A forklift's mast is a welded frame that stands between two upright chassis plates, also welded. Both frames are painted. The gap on each side must be filled before the joint is clamped.

- Gap: 3 mm nominal; it varies from truck to truck.
- Datum: the centre of the joint, on the rail's centreline. The rail's flat back is 165 mm wide. The chassis plate ends 372 mm above the datum and runs on below it.
- Eight M16 screws cross the gap at ±40 mm across and ±100 and ±300 mm up and down.
- Two 16 mm dowels cross it on the centreline at ±250 mm. Their holes are reamed through both frames once the mast is plumb.
- Each joint passes up to 15 kN m in the plane of the gap by friction, stops with a raised load included. Allow 80 kN of clamping per screw.
- The filler goes in from behind, with the mast standing in place.
- Dry hall; 60 a year.

The gap isn't known until the two frames meet, so the filler is a flat plate cut in several thicknesses and stacked to suit. The nominal one is 3.04 mm. Laser-cut DC01 sheet needs no further shaping, and blackening adds no paint layer that could creep under the screws.

The plate is 130 x 660 mm. It stays 17.5 mm inside each edge of the rail and reaches 30 mm past the outermost screws. Eight screws at 80 kN press on about 820 cm², which is 8 MPa, far below yield.

All ten holes are 22 mm. Round an M16 screw that leaves 3 mm all round, so a stack needn't line up exactly. Round the dowels, the reamer passes without touching the shim. The corners have a 10 mm radius.

The joint holds by friction on both faces of the shim: 8 x 80 kN x 0.15 at a mean radius of 0.2 m is 19 kN m, against the 15 asked. That takes dry, bare steel. With oil from the blackening left on, friction can fall to 0.10 and the joint to 13 kN m, which is too little. So the shims must be degreased before they go in, and both frames masked from paint where the shim and the screw heads bear.

CAD program (FreeCAD, mm):

```python
"""Mast shim. Made up from several thicknesses to suit the two welded frames; drawn as one.

x runs across the rail and y up from the floor; the centre of the joint lies at x = 1490, y = 730.
"""

import FreeCAD as App
import Part
from FreeCAD import Vector


def grid(xs, ys):
    return [(x, y) for x in xs for y in ys]


GUARD_T = 3.04
CLEARANCE = {3: 3.4, 4: 4.5, 5: 5.5, 6: 6.6, 8: 9, 10: 11, 12: 13.5, 16: 17.5, 20: 22}
RAIL_Y = 1490
MAST_SCREWS = grid((RAIL_Y - 40, RAIL_Y + 40), (430, 630, 830, 1030))
MAST_DOWELS = grid((RAIL_Y,), (480, 980))
MAST_SHIM, MAST_SHIM_Z = (130, 660), 730
FAR = 4000


def post(d, low, high, at=((0, 0),)):
    return [Part.makeCylinder(d / 2, high - low, Vector(x, y, low)) for x, y in at]


def holes(shape, d, at):
    """Holes right through, along z."""
    return shape.cut(post(d, -FAR, FAR, at))


def oblong(x, y, r, low, high, at=(0, 0)):
    block = Part.makeBox(x, y, high - low, Vector(at[0] - x / 2, at[1] - y / 2, low))
    corners = [e for e in block.Edges if e.BoundBox.ZLength > (high - low) / 2]
    return block.makeFillet(r, corners)


shim = oblong(*MAST_SHIM, 10, 0, GUARD_T, (RAIL_Y, MAST_SHIM_Z))
shim = holes(shim, CLEARANCE[20], MAST_SCREWS + MAST_DOWELS)

result = shim
Part.show(result)
```
